Please design the running surface for two cable bundles, up to 33 mm thick, that are laid down and picked up again as a robot turns. It lies still on a flat cast floor round the robot's vertical axis, which is the datum. Angles count from the x axis, with the rear at 90°.

Inside, the floor ends at radius 218, where the fillet of a plinth begins. The bundles lie at radius 222. A cast kerb, with 2.5 mm fillets at its foot, stands through the surface from radius 244 to 256, in five arcs of 54° centred on 30°, 150°, 210°, 270° and 330°. M4 holes are at radius 280, every 60° from 30°. Two cable clamps need M8 screws at radius 252, at 70° and 110°. A floor drain of 8 mm is at radius 295, at 90°, and must stay open.

The hall is at 5 to 45 °C. One per robot, 300 robots a year.

Cable jackets would wear on painted iron, so the surface is acetal. It is a flat ring, 3 mm thick, laser cut from sheet.

Its inner diameter of 436 mm meets the foot of the plinth's fillet, so it lies flat right under the bundles. Its outer diameter of 580 mm carries the screws and stops 1 mm short of the drain.

Five curved slots let the kerb through. They are 4 mm wider on each side, which clears its fillets by 1.5 mm, and 0.75° longer at each end. Between neighbouring slots a web about 19 mm wide joins the track to the outer ring, so the liner goes down in one piece.

The M4 holes are 5.5 mm and the clamp holes 11 mm. Acetal moves about 0.6 mm at the screw circle for 20 °C, and tight holes would make it lift.

The part in build123d (millimetres):

```python
"""Floor liner."""

import math
from build123d import *

def polar(radius, angle, centre=(0, 0)):
    return centre[0] + radius * math.cos(math.radians(angle)), centre[1] + radius * math.sin(math.radians(angle))


def ring(pitch_d, count, first=0, centre=(0, 0)):
    return [polar(pitch_d / 2, first + 360 * k / count, centre) for k in range(count)]


MIDDLE = [(0, 0)]
CLEAR = {3: 3.4, 4: 4.5, 5: 5.5, 6: 6.6, 8: 9, 10: 11, 12: 13.5, 16: 17.5, 20: 22, 24: 26}
BASE_FLOOR = 20
FLOOR_R = 222
FLOOR_ANGLES = (110, 70)
LINER_T = 3
FLOOR_LINER = (436, 580)
LOOP_SCREW = (0, 30)
FLOOR_LINER_SCREWS = ring(560, 6, 30)
KERB_D = (488, 512)
KERB_ARC = 54
KERB_ANGLES = range(150, 391, 60)


def across(axis, level=0):
    if isinstance(axis, Plane):
        return axis.offset(level)
    return {"x": Plane.YZ.offset(level), "y": Plane.XZ.offset(-level), "z": Plane.XY.offset(level)}[axis]


def spot(axis, level, at=(0, 0)):
    return across(axis, level).from_local_coords(tuple(at))


def facing(axis, level, at=(0, 0), way=1, turn=0):
    """A place on the axis whose z points along it (way 1) or against it (way -1)."""
    return Location(Plane(spot(axis, level, at), across(axis).x_dir, (spot(axis, 1) - spot(axis, 0)) * way)) * Rot(0, 0, turn)


def disc(d, at=(0, 0)):
    return Pos(*at) * Face(Wire.make_circle(d / 2))


def polygon(points, r=0):
    face = Face(Wire.make_polygon([(*p, 0) for p in points]))
    return face.fillet_2d(r, face.vertices()) if r else face


def sector(r0, r1, angle):
    arcs = [Edge.make_three_point_arc(*(polar(r, way * a) for a in (-angle / 2, 0, angle / 2))) for r, way in ((r1, 1), (r0, -1))]
    return Face(Wire([arcs[0], Edge.make_line(arcs[0] @ 1, arcs[1] @ 0), arcs[1], Edge.make_line(arcs[1] @ 1, arcs[0] @ 0)]))


def spun(axis, profile, at=(0, 0)):
    """The solid that a profile of (diameter, level) or (diameter, level, fillet) sweeps round the axis."""
    face = polygon([(p[0] / 2, p[1]) for p in profile])
    for d, level, r in (p for p in profile if len(p) == 3):
        face = face.fillet_2d(r, [face.vertices().sort_by_distance((d / 2, level, 0))[0]])
    return facing(axis, 0, at) * Solid.revolve(Plane.XZ * face, 360, Axis.Z)


def pad(axis, sketch, a, b, mode=Mode.ADD):
    sketches = sketch if isinstance(sketch, list) else [sketch]
    extrude([across(axis, a) * s for s in sketches], abs(b - a), (spot(axis, b) - spot(axis, a)).normalized(), mode=mode)


def window(axis, sketch, a, b):
    pad(axis, sketch, a, b, Mode.SUBTRACT)


def sunk(axis, points, a, b, profile):
    """Holes of a profile (diameter, depth) that start at level a and run toward b."""
    tool = spun("z", [(0, profile[0][1]), *profile, (0, profile[-1][1])])
    add([facing(axis, a, at, math.copysign(1, b - a)) * tool for at in points], mode=Mode.SUBTRACT)


def pierced(axis, points, d, a, b):
    sunk(axis, points, a, b, [(d, 0), (d, abs(b - a))])


FLOOR_CLAMPS = [Plane(facing("z", BASE_FLOOR, polar(FLOOR_R, angle), 1, angle - 90)) for angle in FLOOR_ANGLES]


def liner(diameters, holes, clamp_seats):
    pad("z", disc(diameters[1]), 0, LINER_T)
    pierced("z", MIDDLE, diameters[0], 0, LINER_T)
    pierced("z", holes, CLEAR[5], 0, LINER_T)  # wide, as acetal grows with warmth
    pierced("z", [tuple(spot(seat, 0, LOOP_SCREW))[:2] for seat in clamp_seats], CLEAR[10], 0, LINER_T)


with BuildPart() as piece:
    liner(FLOOR_LINER, FLOOR_LINER_SCREWS, FLOOR_CLAMPS)
    window("z", [Rot(0, 0, angle) * sector(KERB_D[0] / 2 - 4, KERB_D[1] / 2 + 4, KERB_ARC + 1.5) for angle in KERB_ANGLES], 0, LINER_T)

result = piece.part
```
